- Keeps the pinion on the motor that slews a robot, by drawing it against the shoulder of the motor's shaft.
- Datum: that shoulder, distances towards the shaft's end.
- Shaft: 35 mm across, ends at 68 mm, with an M8 thread in its end.
- Pinion: its bore ends at 68.5 mm with a 0.5 mm chamfer, in a recess 45 mm across that is open to the pinion's end at 77 mm.
- A cast floor lies at 80 mm, and nothing may touch it.
- The spur teeth give no thrust, so the only load is the pull of the screw.
- Runs in grease at up to 3,000 rpm; 200 a year.

A plain disc does the job. It is 44 mm across, half a millimetre clear in the recess all round, and bears on the pinion in a ring 3.7 mm wide, between the chamfer of the 35 mm bore and its own of 0.3 mm. The shaft ends half a millimetre lower, so the pull goes into the pinion.

Height decides the rest. From the pinion's face to the cast floor there are only 11.5 mm. A 6 mm disc under an M8 socket head, 8 mm high, would need 14. So the hole is countersunk for a flat-headed screw. The countersink goes 4.5 mm deep and leaves 1.5 mm of plain hole below it, and the whole stays 2.5 mm inside the pinion's end.

It is turned from free-cutting bar, with the hole and countersink made in the same chucking, so it runs true. Nothing rubs on it, so it is not hardened.

The part in FreeCAD (millimetres):

```python
"""Turret cap. z = 0 is the face that bears on the pinion, 68.5 mm from the shoulder of the motor's shaft; z runs on away from the shaft, towards the cast floor."""

import FreeCAD as App
import Part
from FreeCAD import Vector

METRIC = {8: 9}  # clearance hole
CAP_SINK = {8: 17.92}

# A washer on a shaft's end, and its countersunk screw.
d = 44
thickness = 6
screw = 8
lead = 0.3  # lead-in chamfer

washer = Part.makeCylinder(d / 2, thickness)
rims = [e for e in washer.Edges if isinstance(e.Curve, Part.Circle)]
washer = washer.makeChamfer(lead, rims)

hole = Part.makeCylinder(METRIC[screw] / 2, thickness)
sink = CAP_SINK[screw] / 2  # a 90 degree countersink is as deep as its radius
countersink = Part.makeCone(0, sink, sink, Vector(0, 0, thickness - sink))
washer = washer.cut(hole.fuse(countersink)).removeSplitter()

result = washer
Part.show(result)
```
